Background: a camera drone lands on two tubular skids, often on tarmac or gravel. The outer stretches of each skid need a soft cover, so that hard pieces don't strike the ground.

Requirements:
- Fits a smooth tube, 10 mm outside diameter.
- Free length on the tube: 104 mm, between a hard joint 14 mm across and a rubber end cap 13 mm across. Neither should touch flat ground.
- Stays put when the craft slides on landing, yet can be changed by hand when torn.
- Carries part of 12 N at rest and of about 120 N in a hard landing, per leg.
- As light as possible.
- Wet grass, grit, 0 to 40 °C.
- 1,200 a year.

Softness, low weight and easy replacement together suggest a plain tube of moulded foam that is stretched onto the skid. Its bore is 9.6 mm on a 10 mm tube, so its own tension holds it, with no glue to scrape off when it is changed.

The outside is 19 mm across. That leaves a 4.7 mm wall to cushion the landing and puts the foam 2.5 mm below the joint and 3 mm below the end cap, so it meets flat ground first. At 98 mm long it covers nearly all the free tube and leaves 6 mm for fitting and stretch.

Five round-bottomed grooves, 1.2 mm deep, divide the surface into six bands. They leave 3.5 mm of foam beneath them. The outer edges of both ends are rounded to 1.8 mm, so that they don't catch and peel back when the skid slides.

CAD program (build123d, mm):

```python
"""Long sleeve."""

from build123d import *

FOAM_D, FOAM_BORE, FOAM_GROOVE, FOAM_GROOVE_R = 19, 9.6, 1.2, 1.8
LONG_FOAM = (98, 6)
CUT = Mode.SUBTRACT


def foam_sleeve(length, bands):
    with BuildPart() as sleeve:
        with BuildSketch(Plane.XZ) as wall:
            with Locations(((FOAM_D + FOAM_BORE) / 4, 0)):
                Rectangle((FOAM_D - FOAM_BORE) / 2, length)
            fillet(wall.vertices().group_by(Axis.X)[-1], FOAM_GROOVE_R)
            with Locations((FOAM_D / 2 - FOAM_GROOVE + FOAM_GROOVE_R, 0)), GridLocations(0, length / bands, 1, bands - 1):
                Circle(FOAM_GROOVE_R, mode=CUT)
        revolve(axis=Axis.Z)
    return sleeve.part


result = foam_sleeve(*LONG_FOAM)
```
